One water line has to feed two ballast tanks, and the same junction must carry their relief valve. It pins to the outboard face of an upright beam 7.8 mm wide.

From the lower pin's axis, with x outboard, y forward and z up: the pins lie along x, at z = 0 and 8, and take 4.9 mm holes in 7.8 mm of material, counterbored 6.2 mm wide and 0.8 mm deep at both ends for the pins' collars and lips. The feed hose comes from above. One tank hose leaves inboard, and has to pass in front of the upright. The other leaves forward. All hoses are 2 mm inside and 4 mm outside, and push on by hand. The relief valve has an M3 thread 3 mm long, faces outboard, opens at 0.7 bar, and may be changed now and then. The water is pool water. Only one is needed a year.

Tightness at 0.7 bar decides the process. Sintered nylon is porous until it is painted, and paint could block the 1.5 mm passages; printed resin is smooth and tight as it comes.

The junction lies 12 mm forward of the pins. The inboard hose then passes with its axis 8.1 mm ahead of the upright's front face. The feed barb points up from the same spot. A straight gallery runs on to the forward barb, and meets the relief branch at y = 24 mm. Each barb is 7 mm long and 3.5 mm over its lip, to hold a 2 mm hose.

Resin is too brittle for an M3 thread that is used again, so the boss has a 4.1 mm hole, 4 mm deep, for a bonded metal insert. The boss reaches 7 mm out from the gallery's axis, which leaves 2.2 mm of floor under the insert. Two pins keep the tee from turning when hoses are pulled.

CAD program (FreeCAD, mm):

```python
"""Hose tee. Splits the water between the two tanks, and carries their relief valve in a bonded insert; pins to the right upright."""

import FreeCAD as App
import Part
from FreeCAD import Vector

X, Y, Z = Vector(1, 0, 0), Vector(0, 1, 0), Vector(0, 0, 1)
PITCH = 8
BEAM = 7.8
HALF = BEAM / 2
HOLE, HOLE_LEAD_IN, COUNTERBORE, COUNTERBORE_DEPTH = 4.9, 0.3, 6.2, 0.8
SINTERED_HOLE = 4.85  # pin holes are printed at this size, and then drilled to the kit's 4.9
BARB_ROOM = 1.6
BARB_D, BARB_LENGTH, BARB_TAPER, BARB_BORE = 3.2, 7, 3, 1.5  # for 2 mm hose
TEE_Y = 12
RELIEF_Y, RELIEF_BOSS, RELIEF_INSERT, RELIEF_INSERT_HOLE = 24, 7, (3, 4, 4), 4.1  # the tanks' relief valve, on the tee


def facing(point, way):
    """A place whose z points that way."""
    x = Y if abs(way.x) > 0.9 else X
    return App.Placement(point, App.Rotation(x, way.cross(x), way, "ZXY"))


def block(xs, ys, zs):
    """A box between two values on each axis."""
    return Part.makeBox(xs[1] - xs[0], ys[1] - ys[0], zs[1] - zs[0], Vector(xs[0], ys[0], zs[0]))


def both(half):
    return -half, half


def drum(d, start, way, length):
    """A boss or hole from a point along a direction."""
    cylinder = Part.makeCylinder(d / 2, length)
    cylinder.Placement = facing(start, way)
    return cylinder


def turned(*points):
    """A body of revolution about z, from its (radius, z) outline."""
    corners = [Vector(r, 0, z) for r, z in points]
    outline = Part.makePolygon(corners + corners[:1])
    return Part.Face(outline).revolve(Vector(0, 0, 0), Z, 360)


def bar(height):
    """A kit beam's body, from the origin up to a hole centre."""
    a, b = Vector(-HALF, -HALF, 0), Vector(-HALF, HALF, 0)
    c, d = Vector(-HALF, HALF, height), Vector(-HALF, -HALF, height)
    outline = Part.Wire([
        Part.LineSegment(a, b).toShape(),
        Part.LineSegment(b, c).toShape(),
        Part.Arc(c, Vector(-HALF, 0, height + HALF), d).toShape(),
        Part.LineSegment(d, a).toShape(),
    ])
    return Part.Face(outline).extrude(X * BEAM)


def pin_hole(centre, way):
    """A kit pin hole, with a counterbore and a lead-in at both ends."""
    land = HALF - COUNTERBORE_DEPTH
    end = land + BARB_ROOM
    side = [(SINTERED_HOLE / 2, land - HOLE_LEAD_IN), (HOLE / 2 + HOLE_LEAD_IN, land), (COUNTERBORE / 2, land), (COUNTERBORE / 2, end - 0.6), (HOLE / 2, end), (0, end)]
    cutter = turned(*side, *[(r, -z) for r, z in reversed(side)])
    cutter.Placement = facing(centre, way)
    return cutter


def barb(neck, root, way):
    """A hose barb, still without its bore."""
    body = turned((0, 0), (neck, 0), (neck, BARB_LENGTH - BARB_TAPER), (max(BARB_D / 2, neck + 0.3), BARB_LENGTH - BARB_TAPER), (neck - 0.1, BARB_LENGTH), (0, BARB_LENGTH))
    body.Placement = facing(root, way)
    return body


TEE_HUB, TEE_END = Y * TEE_Y, Y * RELIEF_Y
TEE_BARBS = [(TEE_HUB, Z), (TEE_HUB, -X), (TEE_END, Y)]  # from the valve, to the left, to the right

part = block(both(HALF), (-HALF, RELIEF_Y + HALF), both(HALF))
part = part.fuse(block((0, RELIEF_BOSS), (RELIEF_Y - HALF, RELIEF_Y + HALF), both(HALF))).removeSplitter()
part = part.fuse(bar(PITCH)).removeSplitter()
for centre in (Vector(0, 0, 0), Vector(0, 0, PITCH)):
    part = part.cut(pin_hole(centre, X))
for root, way in TEE_BARBS:
    part = part.fuse(barb(1.45, root + way * HALF, way)).removeSplitter()
for root, way in TEE_BARBS:
    part = part.cut(drum(BARB_BORE, TEE_HUB - way, way, (root - TEE_HUB).Length + HALF + BARB_LENGTH + 1))
part = part.cut(drum(BARB_BORE, TEE_END - X, X, RELIEF_BOSS + 1))
part = part.cut(drum(RELIEF_INSERT_HOLE, TEE_END + X * RELIEF_BOSS, -X, RELIEF_INSERT[2]))

result = part.removeSplitter()
Part.show(result)
```
